- The replaceable surface on which an acetal conveyor belt slides through a 90° bend.
- Lies in an aluminium rail. The rail's channel is 16.5 wide and 3 deep, centred on radius 1,224.5, and runs 95 straight past both ends of the arc.
- The belt's underside runs 6 above the channel's floor.
- The strips before and after it start 10 away.
- The rail has one M4 thread, on the centre line 75 before the arc begins, at the upstream end.
- Belt and goods press with up to 0.45 N/mm and move at up to 30 m/min. No lubricant.
- Fitted at about 20 °C, used from 0 to 40 °C in dust.
- Router table: 2.4 x 1.2 m.
- 200 a year, plus spares.

Acetal running dry needs a slippery, tough partner, so the strip is UHMW polyethylene. Routed from 6 mm sheet it has the right curve from the start and lies in its channel without being forced. It spans 1.88 m, within the router table.

The section is 16 x 6, which leaves 0.5 mm of side play so that it can slide lengthwise.

Polyethylene grows 0.2 mm per metre and degree. Over the 2.09 m beyond the screw, a rise of 20 °C makes it about 7.4 mm longer than the rail, and the gap is 10. A second screw would make it buckle.

The single countersunk hole is at the upstream end, so the belt's drag pulls the strip straight. The same load presses the strip on the rail, and friction there takes most of the drag. The head sits 0.2 below the surface; a nylon screw can wear down with the strip.

Both top ends have a 2 mm chamfer, so the belt's rows do not catch.

The model, in OpenSCAD:

```openscad
// Middle slide strip.

$fn = 96;

BELT_W = 455;
BELT_INNER_R = 997;
MID_R = BELT_INNER_R + BELT_W / 2;
JOINT_AT = 100;
CLEAR_4 = 4.5;
KEEPER_SUNK = 0.2;
SINK_4 = 2.24 * 4 + 2 * KEEPER_SUNK;  // countersink for ISO 10642
SLIDE_W = 16;
SLIDE_T = 6;
SLIDE_LEAD = 2;
SLIDE_KEEPER = 20;
RAIL_GAP = 10;  // a strip grows 0.2 a metre and degree; the gap at its free end takes 20 degrees
RAIL_LEG = JOINT_AT - RAIL_GAP / 2;

ARC_STEPS = 360;
eps = 0.01;

// A place on a quarter circle whose middle lies on -y, so many degrees from its infeed end; y points to the centre.
module on_arc(radius, angle = 0) {
    rotate([0, 0, 45 - angle]) translate([0, -radius, 0]) children();
}

// A point on that quarter circle, moved so far along its tangent.
function arc_point(radius, angle, along = 0) =
    radius * [sin(45 - angle), -cos(45 - angle)]
    + along * [cos(45 - angle), sin(45 - angle)];

// The quarter circle as a line of points, with a straight leg at each end.
function curve_line(radius, leg) = [
    arc_point(radius, 0, leg),
    for (i = [0 : ARC_STEPS]) arc_point(radius, 90 * i / ARC_STEPS),
    arc_point(radius, 90, -leg)
];

function reversed(points) = [for (i = [len(points) - 1 : -1 : 0]) points[i]];

// A flat bar led through the quarter circle, with a straight leg at each end.
module round_the_curve(width, thickness, radius, leg) {
    linear_extrude(thickness)
        polygon(concat(
            curve_line(radius + width / 2, leg),
            reversed(curve_line(radius - width / 2, leg))
        ));
}

// Cuts the top edge of a leg that ends at x = leg.
module lead_in(leg) {
    rotate([90, 0, 0])
        linear_extrude(SLIDE_W + 2, center = true)
            polygon([
                [leg - SLIDE_LEAD - eps, SLIDE_T + eps],
                [leg + eps, SLIDE_T - SLIDE_LEAD - eps],
                [leg + eps, SLIDE_T + eps]
            ]);
}

// A 90 degree countersink with its through hole, down from z = 0.
module countersink_hole(d, sink_d, depth) {
    translate([0, 0, -depth - 1]) cylinder(h = depth + 2, d = d);
    translate([0, 0, -sink_d / 2])
        cylinder(h = sink_d / 2 + eps, r1 = 0, r2 = sink_d / 2 + eps);
}

// With a lead-in at each end, and a countersink at the upstream one.
module slide_strip(radius) {
    difference() {
        round_the_curve(SLIDE_W, SLIDE_T, radius, RAIL_LEG);
        on_arc(radius) lead_in(RAIL_LEG);
        on_arc(radius, 90) mirror([1, 0, 0]) lead_in(RAIL_LEG);
        on_arc(radius)
            translate([RAIL_LEG - SLIDE_KEEPER, 0, SLIDE_T])
                countersink_hole(CLEAR_4, SINK_4, SLIDE_T);
    }
}

slide_strip(MID_R);
```
